- Service cover over the switchgear at the back of a benchtop machine; it also carries the cooling fan.
- Datum: the machine's middle, and the top edge of the fixed strip below; +x is the operator's right.
- Room: 396 between the side covers, and 143 up to the top plate.
- Two pillars stand behind it from x ±186 outward, with M3 threads at x ±192, heights 16, 66 and 116.
- Two screw heads, 10 across and 6 high, hang under the top plate at x ±179.6, 10 in from the cover's outer face.
- Fan: 60 square, blows outward, centre (70, 101), M4 holes on a 50 square. Its lead is tied at (−15, 86).
- With the cover on, a programming port at (−109.9, 52) and a breaker's toggle at (114.9, 52) must be reachable. Each has a lid with two M4 screws 46 apart, one above the other.
- An air regulator stands 30 behind the machine. The cover must lift out in front of it, fan included.
- 220 V inside: no finger may enter, and the cover needs an earth wire, which ends in an M4 ring.
- 60 a year.

Between the pillars this cover has nothing behind its long edges, and it carries a running fan. Both edges are therefore folded inward, 14 deep. The folds are 340 wide and pass between the pillars, which stand 372 apart, and the upper one also between the screw heads under the top plate, which leave 349.2. At 14 they are shallower than the fan, so they take none of the 30 mm left for lifting the cover out.

It is 1.5 mm DC01 steel, 395.2 × 141.6, laser-cut, folded and powder-coated. Relief slots 2 wide end each fold, so the sheet doesn't tear there.

An M4 earth stud is welded to the inside at (170, 36) before coating. Its thread and the lug's seat stay bare, and so do the holes for the clinch nuts, which earth the lids.

The fan's guard is cut into the same sheet: seven slots 4 wide with 3 mm bars between them. They let the air out and keep fingers from the blades.

Two 30 mm holes give access to port and toggle. Holes of 5.4 beside them take clinch nuts for the lids' screws. Two small slots with a 7 mm bar between them hold the tie for the fan's lead.

The part in CadQuery (millimetres):

```python
"""Rear cover. Heights count from the bench, 114 below the fixed strip's top edge; the outer face is y = 0, and inward is -y."""

import math
import cadquery as cq


def corners(x, y):
    return [(-x, -y), (-x, y), (x, -y), (x, y)]


CLEAR = {3: 3.4, 4: 4.5, 5: 5.5, 6: 6.6, 8: 9}
SIDES = (-1, 1)
WIDTH, SHEET, SEAM = 400, 1.5, 0.4
CONSOLE_X, CONSOLE_PLAY = WIDTH / 2 - SHEET, 0.5  # these only lead to INNER_X, where the side covers' inner faces lie
INNER_X = CONSOLE_X - CONSOLE_PLAY
DECK_TOP = 272
DECK_T = 15
DECK_UNDER = DECK_TOP - DECK_T
PILLAR_T = 12
PILLAR_X = INNER_X - PILLAR_T / 2
REAR_SCREW_Z = (130, 180, 230)
REAR_SCREWS = [(s * PILLAR_X, z) for s in SIDES for z in REAR_SCREW_Z]
STRIP_TOP = 114
STRIP_SEAM = 1
COVER_FOLD_W = 340
FOLD_DEEP = 14
FOLD_RELIEF = (2, 6)
COVER_BEND = 2.5
TIE_BAR = 7
TIE_SLOT = (3, 6)
CLINCH_HOLE = 5.4  # for self-clinching nuts M4
PANEL_X = 20
RAIL_Z = 166
TERMINAL = (10.4, 48, 42, 33, 31, 2)
RAIL_UNITS = {  # width, height, depth, height of the front, depth of the shoulders, terminals a side
    "Rail end stop": (8, 44, 28, 24, 20, 1), "Safety relay": (22.5, 100, 90, 74, 50, 4),
    "PLC": (110, 100, 70, 60, 55, 22), "Brake relay": (14, 80, 70, 50, 50, 2), "Contactor": (45, 58, 73, 35, 51, 5),
    "Power supply": (52, 90, 54, 45, 32, 10), "Breaker": (35.6, 85, 68, 45, 44, 2), "Live terminal": TERMINAL, "Neutral terminal": TERMINAL, "Earth terminal": TERMINAL}
RAIL_ROW = [*RAIL_UNITS, "Rail end stop"]  # left to right
RAIL_WIDTHS = [RAIL_UNITS[name][0] for name in RAIL_ROW]
RAIL_OFF = -RAIL_UNITS["Safety relay"][0] / 2
RAIL_X = [(name, PANEL_X + RAIL_OFF + sum(RAIL_WIDTHS[:k]) + (RAIL_WIDTHS[k] - sum(RAIL_WIDTHS)) / 2) for k, name in enumerate(RAIL_ROW)]
PLC_PORT_X = 41
SERVICE_HOLE = 30
SERVICE_PITCH = 46
SERVICE_HOLES = [(dict(RAIL_X)["PLC"] - PLC_PORT_X, RAIL_Z), (dict(RAIL_X)["Breaker"], RAIL_Z)]  # port and toggle are reached with the rear cover on
SERVICE_SCREWS = [(x, z + k * SERVICE_PITCH / 2) for x, z in SERVICE_HOLES for k in SIDES]
FAN_AT = (70, 215)
FAN_W = 60
FAN_HOLES = corners(25, 25)
FAN_SCREWS = [(FAN_AT[0] + x, FAN_AT[1] + z) for x, z in FAN_HOLES]
VENT_W, VENT_PITCH, FAN_TIE_AT = 4, 7, (-15, 200)


def rear_sheet(low, high, wide, folds):
    """A sheet between the side covers; its edges at the heights in `folds` are folded inward."""
    heel = COVER_BEND + SHEET
    sheet = cq.Workplane("XZ").center(0, (low + high) / 2).rect(2 * (INNER_X - SEAM), high - low).extrude(SHEET)
    for z in folds:
        edge = cq.Workplane("XZ", origin=(0, 0, z))
        sheet = sheet.cut(edge.rect(wide, 2 * heel).extrude(SHEET))
        sheet = sheet.cut(
            cq.Workplane("XZ", origin=(0, 0, z))
            .rarray(wide + FOLD_RELIEF[0], 1, 2, 1)
            .slot2D(2 * FOLD_RELIEF[1], FOLD_RELIEF[0], 90)
            .extrude(SHEET)
        )
    for z in folds:
        s = 1 if z == high else -1
        y0, z0 = -heel, z - s * heel  # centre of the bend
        c = math.sqrt(0.5)
        fold = (
            cq.Workplane("YZ")
            .moveTo(0, z0)
            .threePointArc((y0 + heel * c, z0 + s * heel * c), (y0, z))
            .lineTo(-FOLD_DEEP, z)
            .lineTo(-FOLD_DEEP, z - s * SHEET)
            .lineTo(y0, z - s * SHEET)
            .threePointArc((y0 + COVER_BEND * c, z0 + s * COVER_BEND * c), (-SHEET, z0))
            .close()
            .extrude(wide / 2, both=True)
        )
        sheet = sheet.union(fold)
    return sheet


edges = (STRIP_TOP + STRIP_SEAM, DECK_UNDER - SEAM)
cover = rear_sheet(*edges, COVER_FOLD_W, edges)
for d, points in ((CLEAR[3], REAR_SCREWS), (CLEAR[4], FAN_SCREWS), (SERVICE_HOLE, SERVICE_HOLES), (CLINCH_HOLE, SERVICE_SCREWS)):
    cover = cover.cut(cq.Workplane("XZ").pushPoints(points).circle(d / 2).extrude(SHEET))
for k in range(-3, 4):  # the fan's guard
    length = round(2 * math.sqrt((FAN_W / 2 - 2) ** 2 - (k * VENT_PITCH) ** 2))
    cover = cover.cut(
        cq.Workplane("XZ").center(FAN_AT[0], FAN_AT[1] + k * VENT_PITCH).slot2D(length, VENT_W).extrude(SHEET)
    )
cover = cover.cut(
    cq.Workplane("XZ")
    .center(*FAN_TIE_AT)
    .rarray(1, TIE_BAR + TIE_SLOT[0], 1, 2)
    .rect(TIE_SLOT[1], TIE_SLOT[0])
    .extrude(SHEET)
)

result = cover
```
